A load-holding valve has to sit directly on a cylinder's barrel, with no hose between. Design what it sits on. Distances run along the barrel from the base eye's axis; heights are from the barrel's axis.

- Barrel: structural steel, 60 outside. A 6 mm port opens on top at 38. The groove of a girth weld ends at 30.
- Valve: flat underside with two ports 25 apart on the centre line, each sealed by an 8 × 2 O-ring. Four M6 screws, 46 apart across, in rows 2 before and 20 behind the first port; they reach 10 deep.
- The first port feeds the barrel's port. The second feeds an 8 mm steel pipe, which leaves along the barrel at height 42 toward the rod end.

Pressure goes up to 250 bar. Put the valve's face no higher than 55. Volume is 300 a year.

Oil crosses from this pad into the barrel, so the joint must be tight all round. That means welding, and S355 milled from the solid: 50 long, 62 wide, with a saddle of radius 30 that reaches 8 down the barrel's sides. It starts at 32, clear of the girth weld.

Straight above the barrel's port, the 12.2 O-ring seat would break out of the pad's end. I move it to 41, which leaves a wall of 2.9, and drill the 6 mm way at a slant down to the port at 38.

The face is at height 50. The M6 threads are 12 deep, well above the barrel. From the second port, at 66, a 5 mm hole goes down 8 and meets another from the end face. That one opens into a socket for the pipe, 8.1 wide and 6 deep, for brazing. There are 8 mm between pipe and barrel, so the pad's weld can pass beneath.

The part in CadQuery (millimetres):

```python
"""Valve pad. x along the barrel, z up from its axis."""

import cadquery as cq

M6 = (6, 1, 5)
BARREL_D = 60
OIL_D = 6
BASE_PORT = 38
PAD_FROM, PAD_L, PAD_W, PAD_FOOT, PAD_TOP = 32, 50, 62, 22, 50  # it stands clear of the girth weld, and is welded oil-tight all round
PAD_SCREWS, PAD_RETURN = [(PAD_FROM + x, y) for x in (7, 29) for y in (-23, 23)], PAD_FROM + 34
PAD_SCREW_DEPTH, PAD_SEAL_D, BRAZE_PLAY = 12, 12.2, 0.1
PAD_FEED = PAD_FROM + 9  # its O-ring has a wall all round, and the way slants from there to the base port
PIPE_D = 8
PIPE_X = 42
PIPE_SOCKET = 6
PAD_WAY, PAD_PIPE_WAY = PAD_TOP - PIPE_X, PAD_FROM + PAD_L - PAD_RETURN + 3
CROSS_D = 5
FACE_SEAL_DEPTH = 1.55


def core_depth(thread, depth):
    return round(depth + 1.6 * thread[1], 1)


barrel = cq.Workplane("YZ").circle(BARREL_D / 2).extrude(2 * PAD_L, both=True)

feed_way = (
    cq.Workplane(
        cq.Plane(
            origin=(PAD_FEED, 0, PAD_TOP),
            xDir=(0, 1, 0),
            normal=(PAD_FEED - BASE_PORT, 0, PAD_TOP - BARREL_D / 2),
        )
    )
    .circle(OIL_D / 2)
    .extrude(-PAD_TOP)
)

part = (
    cq.Workplane("XY", origin=(PAD_FROM, 0, PAD_FOOT))
    .box(PAD_L, PAD_W, PAD_TOP - PAD_FOOT, centered=(False, True, False))
    .cut(barrel)
    .faces(">Z")
    .workplane(origin=(0, 0, PAD_TOP))
    .pushPoints(PAD_SCREWS)
    .cboreHole(M6[2], M6[0], PAD_SCREW_DEPTH, core_depth(M6, PAD_SCREW_DEPTH))
    .pushPoints([(PAD_FEED, 0)])
    .hole(PAD_SEAL_D, FACE_SEAL_DEPTH)
    .pushPoints([(PAD_RETURN, 0)])
    .cboreHole(CROSS_D, PAD_SEAL_D, FACE_SEAL_DEPTH, PAD_WAY)
    .cut(feed_way)
    .faces(">X")
    .workplane(origin=(PAD_FROM + PAD_L, 0, PIPE_X))
    .cboreHole(CROSS_D, PIPE_D + BRAZE_PLAY, PIPE_SOCKET, PAD_PIPE_WAY)
)

result = part
```
